A camera head of about 2 kg turns endlessly on this fixed spindle, its weight centred some 100 mm ahead of the mount. Distances run ahead from the mount's face.

- **Mount:** 20 mm bore, 2.5 deep; an O-ring of 23 bore; four M4 screws on a 39 circle from behind.
- **Lip seal:** 30 x 42 x 6, from 15.5 to 21.5.
- **Bearings:** two 6805 (25 x 37 x 7), starting at 22 and 36.
- **Spacer:** 25.1 x 28.5 x 7, between the bearings' inner rings, from 29 to 36.
- **Fixed gear:** 21 mm hexagon bore, from 43 to 48; it must not turn under 1 N m.
- **Locknut:** M20 x 1, from 48 to 53.
- **Slip ring:** 12.5 across, 20 long, bonded inside at the front end; its leads run back to the mount.

At 50 m the water presses the head toward the mount with 350 N. Sewage and grit reach the seal. 200 a year.

Everything slides on from the front, so the diameters fall step by step: 50, 30, 25, 23.6, 20. The neck is turned from 316, because flange and seal land stand in sewage.

The flange is 50 across and 14 thick, which takes M4 threads 7.2 deep. The seal's land is 30 across, ground, and ends in a cone that leads the lip on. Its 27.3 end is the bearings' shoulder; the 350 N presses on it with about 4 MPa.

The land is hard-chromed, which gives it some 900 HV: bare 316 has about 200 HV, and where grit reaches the lip, seal makers ask for some 55 HRC, or 600 HV. Grit would wear a groove in the bare steel under the lip and let water in. The land is turned to 29.9, chromed and ground to 30, which leaves 0.05 mm of chrome all round. The chrome runs on over the cone, so that the lip meets no edge of it on its way, and the rest of the neck is masked. The model below shows the finished size.

One 25 mm seat carries both bearings. A hexagon milled to 20.95 holds the gear, and the M20 x 1 thread behind a relief clamps the row. The 12.6 bore runs right through for slip ring and leads. The head's weight makes about 2 N m, which on this section is under 2 MPa.

The model, in build123d:

```python
"""Camera neck. The fixed hollow spindle: seats for two 6805 bearings, M20 x 1 for the locknut."""

import math
from collections import namedtuple
from build123d import *

UP = (0, 0, 1)
DOWN = (0, 0, -1)
ASTERN = (1, 0, 0)
Turned = namedtuple("Turned", "outside inside")  # rows of (diameter, z) or (diameter, z, chamfer), z rising
PITCH = {2: 0.4, 2.5: 0.45, 3: 0.5, 4: 0.7, 5: 0.8}
K5 = 0.005
HEX_PLAY = 0.05
NECK_CIRCLE = 39
NECK_END = 53
NECK_HEX = 21
# the seal's land is drawn finished: turned to 29.9, hard-chromed and ground to 30
NECK = Turned([(19.95, -2, 0.4), (19.95, 0), (50, 0, 0.5), (50, 14, 1), (30, 14), (30, 19.2), (27.3, 22), (25 + K5, 22), (25 + K5, 42.8, 0.3), (23.6, 42.8), (23.6, 47, 0.3),
               (18.6, 47), (18.6, 48.6), (20, 48.6), (20, NECK_END, 0.6)], [(12.6, -2, 1), (12.6, NECK_END, 0.3)])


def on(at, out, turn=0):
    """The place at a point, with z along out."""
    out = Vector(out).normalized()
    across = Vector(UP).cross(out) if abs(out.X) > 0.99 else Vector(ASTERN) - out * out.X
    return Plane(at, across, out).location * Rot(0, 0, turn)


def round_about(circle, angles):
    return [(circle / 2 * math.cos(math.radians(a)), circle / 2 * math.sin(math.radians(a))) for a in angles]


def level(points, z, out=UP):
    return [on((x, y, z), out) for x, y in points]


def half_section(piece):
    """Half the section of a turned piece, with its chamfers."""
    inside = piece.inside[::-1]
    top, bottom = piece.outside[-1][1], piece.outside[0][1]
    if not inside:
        inside = [(0, top), (0, bottom)]
    elif inside[0][1] < top:
        inside = [(0, top), (0, inside[0][1]), *inside]
    elif inside[-1][1] > bottom:
        inside = [*inside, (0, inside[-1][1]), (0, bottom)]
    rows = piece.outside + inside
    corners, points = [Vector(row[0] / 2, 0, row[1]) for row in rows], []
    for k, row in enumerate(rows):
        neighbours = (corners[k - 1], corners[(k + 1) % len(rows)])
        points += [corners[k] + (n - corners[k]).normalized() * row[2] for n in neighbours] if len(row) > 2 else [corners[k]]
    return Face(Wire.make_polygon(points))


def drill(places, d, depth):
    with Locations(*places):
        Cylinder(d / 2, depth, align=(Align.CENTER, Align.CENTER, Align.MAX), mode=Mode.SUBTRACT)


def tap(places, size, depth, pitch=None):
    """Blind threads, drilled two pitches deeper."""
    pitch = pitch or PITCH[size]
    drill(places, size, depth)
    drill(places, size - pitch, depth + 2 * pitch)


def hexagon(flats):
    with BuildSketch(mode=Mode.PRIVATE) as sketch:
        RegularPolygon(flats / 2, 6, major_radius=False)
    return sketch.face()


def disc(d):
    return Face(Wire.make_circle(d / 2))


def pocket(place, outline, depth):
    extrude(place * outline, depth, dir=-Plane(place).z_dir, mode=Mode.SUBTRACT)


def mill_hexagon(flats, start, end):
    pocket(Pos(0, 0, end), disc(1.3 * flats) - hexagon(flats - HEX_PLAY), end - start)


NECK_SCREWS = round_about(NECK_CIRCLE, range(45, 360, 90))

with BuildPart() as part:
    revolve(half_section(NECK), Axis.Z)
    mill_hexagon(NECK_HEX, NECK.outside[9][1], NECK.outside[10][1])
    tap(level(NECK_SCREWS, 0, DOWN), 4, 7.2)

result = part.part
```
